Each tooth of a servo motor's stator needs a former that insulates its coil and holds the coil's ends for soldering. x runs from the motor's axis along the tooth, y across it, z from the stack's middle toward the circuit board.

- Tooth: 6 wide, stack 74.4 to 74.9 high. The former lies between iron at x 22.6 and x 38.9.
- Neighbours: the same part every 30°, with 0.25 mm paper between.
- Coil: 27 turns of wire, 1.28 over its enamel, eleven side by side at a pitch of 1.3, wound under tension.
- Leads rise at (24.25, -4.65) and (37.25, 6.90) and end at z 51.2.
- Board: underside at z 48.7, 1.6 thick, with a 1.7 locating hole at (23.1, -1.8). It rests on the formers.
- Winding at 140 °C, varnished.
- 120,000 a year.

At 140 °C, with thin walls and varnish, PPS with 40 % glass is a sound choice, and 120,000 a year pays for a mould with slides.

The space between the irons is 16.3. The bobbin takes 16.1, and its two flanges, 0.9 at their thickest, leave 14.3, which is exactly eleven wires at 1.3. At the middle, side walls are 0.9 and end walls 1.0. The window is 6.2 × 75.2 there and opens by 0.5° toward both ends, so that a blade from each mould half can draw.

The inner flange is 11.8 wide and the outer one 19.6. Between neighbours that leaves 0.35 at the inner flanges, enough for the paper.

Two posts rise to z 48.7 and carry the board. A groove in each, 1.3 wide for the 1.28 wire, guides a lead and stops it from springing sideways. It doesn't clamp the lead: toward the winding it is open, and there only the wire's own stiffness keeps the lead in place until it is soldered. So the former as drawn doesn't hold the coil's ends as it should: a knock can bend a lead toward the winding and out of line with its hole in the board. After winding, a drop of epoxy that stands 140 °C must fix each lead against the bottom of its groove, clear of the post's top, where the board rests. The 1.5 peg reaches z 52.5, which is 1.3 beyond the leads, so it finds its hole first and guides the board over them.

The model, in CadQuery:

```python
"""Bobbin. For the tooth along +X; z = 0 is the stack's middle. Its posts hold the coil's leads and carry the connection board."""

import math
import cadquery as cq

LONG_DRAFT = 0.5
SHEET = 0.5
SHEETS = 150
STACK_FROM = 27
STACK = SHEETS * SHEET
STACK_MIDDLE = STACK_FROM + STACK / 2
TOOTH_W = 6
SHOE_BACK = 22.6
YOKE_FLAT = 38.9
BOBBIN_WALL, BOBBIN_END_WALL, BOBBIN_PLAY, BOBBIN_R = 0.9, 1, 0.1, 1.3
INNER_FLANGE_W, OUTER_FLANGE_W, BOBBIN_L = 11.8, 19.6, 86.2
POST_LIP, PEG_D, PEG_H, PEG = 0.9, 1.5, 3.8, (23.1, -1.8)  # the posts hold the coil's leads; the peg enters the board ahead of them
WIRE_PITCH = 1.3
LAYERS = (range(0, 11), range(9, 0, -1), range(4, 11))  # the places of each layer's turns, from the bore outward
RING_Z = 113.2


def polar(radius, angle):
    return radius * math.cos(math.radians(angle)), radius * math.sin(math.radians(angle))


def lean(depth, angle):
    """How far a wall of that depth leans at that draft."""
    return depth * math.tan(math.radians(angle))


def level(z):
    return cq.Workplane("XY", origin=(0, 0, z))


BOBBIN_FROM, BOBBIN_TO = SHOE_BACK + BOBBIN_PLAY, YOKE_FLAT - BOBBIN_PLAY
BOBBIN_MIDDLE = (BOBBIN_FROM + BOBBIN_TO) / 2
BOBBIN_WINDOW = (TOOTH_W + 2 * BOBBIN_PLAY, STACK + 2 * BOBBIN_PLAY)
BOBBIN_CORE = (BOBBIN_WINDOW[0] + 2 * BOBBIN_WALL, BOBBIN_WINDOW[1] + 2 * BOBBIN_END_WALL)


def bobbin_window(end):
    """Half of the tooth's window, from the bobbin's middle to that end. It fits the stack on all four sides."""
    depth = end - BOBBIN_MIDDLE
    outward = cq.Plane(origin=(BOBBIN_MIDDLE, 0, 0), xDir=(0, 1, 0), normal=(depth, 0, 0))
    outline = cq.Sketch().rect(*BOBBIN_WINDOW).vertices().fillet(0.3)
    return cq.Workplane(outward).placeSketch(outline).extrude(abs(depth), taper=-LONG_DRAFT)


def bobbin_flange(face, way, width):
    """A flange that is flat toward the iron and thins toward its long edges."""
    thin = BOBBIN_WALL - lean(width, LONG_DRAFT + 0.05)
    section = (
        cq.Workplane("XY")
        .polyline([(face + way * x, y) for x, y in ((-1, -width), (thin, -width), (BOBBIN_WALL, 0), (thin, width), (-1, width))])
        .close()
        .extrude(STACK, both=True)
    )
    return (
        cq.Workplane("YZ", origin=(face, 0, 0))
        .rect(width, BOBBIN_L)
        .extrude(way * 2 * BOBBIN_WALL)
        .edges("|X")
        .fillet(0.5)
        .intersect(section)
    )


def lead_post(lead, face, way, height):
    """A post that stands on a flange, with a groove, open toward the winding, that guides a lead."""
    (x, y), grip = lead, WIRE_PITCH / 2
    groove = level(BOBBIN_L / 2).center(x + way * grip, y).slot2D(4 * grip, 2 * grip).extrude(height)
    return (
        level(BOBBIN_L / 2)
        .center((face + x + way * grip) / 2, y)
        .rect(abs(x - face) + grip, 2 * (grip + POST_LIP))
        .extrude(height)
        .cut(groove)
    )


def coil_legs():
    """(x, y) of each straight run beside the tooth, in the order of winding; each layer lies in the hollows of the one below."""
    first_x, first_y = BOBBIN_FROM + BOBBIN_WALL + WIRE_PITCH / 2, (BOBBIN_CORE[0] + WIRE_PITCH) / 2
    return [(first_x + (place + layer % 2 / 2) * WIRE_PITCH, way * (first_y + layer * polar(WIRE_PITCH, 60)[1]))
            for layer, places in enumerate(LAYERS) for place in places for way in (-1, 1)]


start, end, seat = coil_legs()[0], coil_legs()[-1], RING_Z - STACK_MIDDLE
post_h = seat - BOBBIN_L / 2

peg_foot = (
    level(BOBBIN_L / 2)
    .center(*PEG)
    .rect(PEG_D + 0.2, 2 * (PEG[1] - start[1] - WIRE_PITCH))
    .extrude(post_h)
)
peg = (
    cq.Workplane("XZ", origin=(*PEG, 0))
    .polyline([(0, seat), (PEG_D / 2, seat), (PEG_D / 2, seat + PEG_H - 1), (PEG_D / 4, seat + PEG_H), (0, seat + PEG_H)])
    .close()
    .revolve(360, (0, 0, 0), (0, 1, 0))
)

bobbin = (
    cq.Workplane("YZ", origin=(BOBBIN_FROM, 0, 0))
    .rect(*BOBBIN_CORE)
    .extrude(BOBBIN_TO - BOBBIN_FROM)
    .edges("|X")
    .fillet(BOBBIN_R)
    .union(bobbin_flange(BOBBIN_FROM, 1, INNER_FLANGE_W))
    .union(bobbin_flange(BOBBIN_TO, -1, OUTER_FLANGE_W))
    .union(lead_post(start, BOBBIN_FROM, 1, post_h))
    .union(lead_post(end, BOBBIN_TO, -1, post_h))
    .union(peg_foot)
    .union(peg)
    .cut(bobbin_window(BOBBIN_FROM))
    .cut(bobbin_window(BOBBIN_TO))
)

result = bobbin
```
